Wanted: the on-off slider that a child sees and moves on a toy's remote. It works a small slide switch on the board beneath; 200,000 a year.

Zero is the top of the switch's body, at mid-travel. The switch's knob is 1.5 mm square, stands up to z 4 and moves 1 mm each way along x. The switch has its own detent and needs about 2 N. Above it the remote's panel runs from z 4.8 to 6.8 and has a window 18 mm long in x and 8.4 mm wide, with a bezel round it up to z 7.3.

The slider goes in from below before the board does. It mustn't come out through the window, and no gap may open into the remote at either end of travel. A thumb should find and move it without looking.

The switch supplies the detent, so this part only has to guide, cover and push. I mould it in ABS, parted through its flange.

The body is 15 x 8 mm. With 2 mm of travel it uses 17 of the window's 18 mm, and it has 0.2 mm at each side. A flange 22.5 x 9.2 mm runs 0.1 mm under the panel. At full travel it still reaches 10.25 mm from the window's middle on the short side, past the edge at 9 mm, so the window stays covered.

A hollow post reaches down round the knob and ends 0.3 mm above the switch's body. Its slot is 1.8 mm long at the mouth for the 1.5 mm knob, and narrows slightly upward. That costs about 0.2 mm of lost motion. It doesn't let the post drop on blind: until the board is in, the slider is loose by 1.5 mm each way, and the slot has only 0.15 mm to spare on each side of the knob. So the fitter nudges the slider until the knob goes in. The rest of the underside is hollowed to keep the walls even.

On top, a rounded ridge across the slider rises to z 9.1, 1.8 mm over the bezel, for the thumb.

CAD program (build123d, mm):

```python
"""Power slider, drawn at its height in the remote: the top of the switch's body, zero in the brief, is at z = 27.5 here."""

import functools
from build123d import *

DRAFT = 0.7
SETTING_ROOM = 0.3  # between the post's end and the switch's body, for the tolerances between shell and switch
SHELL_WALL = 2
PANEL_Z = 34.3
SLIDER_L = 15
SLIDER_W = 8
SLIDER_FLANGE_L = 22.5
PCB_Z, PCB_T = 22.4, 1.6
PCB_TOP = PCB_Z + PCB_T
SLIDE_SWITCH_H = 3.5
SLIDE_KNOB = 1.5


def outline(points):
    """A face from corners (x, y) or (x, y, corner radius)."""
    face = Face(Wire.make_polygon([(p[0], p[1]) for p in points]))
    for x, y, radius in (p for p in points if len(p) > 2):
        face = face.fillet_2d(radius, [face.vertices().sort_by_distance((x, y, 0))[0]])
    return face if face.normal_at().Z > 0 else -face


def pad(w, l, root, tip, radius=0.0, draft=DRAFT):
    """A rectangular pad that is w by l at z = root and narrows by the draft toward z = tip."""
    with BuildPart() as body:
        with BuildSketch(Plane.XY.offset(root)):
            RectangleRounded(w, l, radius) if radius else Rectangle(w, l)
        extrude(amount=abs(tip - root), dir=(0, 0, tip - root), taper=draft if tip > root else 0)
        if tip < root and draft:
            return pad(w, l, root, 2 * root - tip, radius, draft).mirror(Plane.XY.offset(root))
    return body.part


def across(points, width):
    """An outline in x and z, drawn out evenly to both sides of y = 0."""
    return Solid.extrude(Plane.XZ.offset(-width / 2) * outline(points), (0, -width, 0))


@functools.cache
def make_power_slider():
    flange = PANEL_Z - SHELL_WALL - 0.1
    with BuildPart() as slider:
        add(pad(SLIDER_L, SLIDER_W, flange - 1, PANEL_Z + 1.2, 1))
        chamfer(slider.faces().sort_by(Axis.Z)[-1].edges(), 0.4)
        add(across([(-3.6, PANEL_Z), (-3.5, PANEL_Z + 1.2), (-2.5, PANEL_Z + 2.3, 1.2), (2.5, PANEL_Z + 2.3, 1.2), (3.5, PANEL_Z + 1.2), (3.6, PANEL_Z)], SLIDER_W - 0.2))
        # flange, hollow and the fork over the switch's knob
        add(pad(SLIDER_FLANGE_L, SLIDER_W + 1.2, flange - 1, flange, 1, 0))
        add(pad(SLIDER_L - 2.6, SLIDER_W - 2.6, flange - 1, PANEL_Z - 0.2), mode=Mode.SUBTRACT)
        add(pad(3.9, SLIDER_W - 2, PANEL_Z + 0.3, PCB_TOP + SLIDE_SWITCH_H + SETTING_ROOM))
        add(pad(SLIDE_KNOB + 0.3, 3.6, PCB_TOP + SLIDE_SWITCH_H, PANEL_Z + 0.5), mode=Mode.SUBTRACT)
    return slider.part


result = make_power_slider()
```
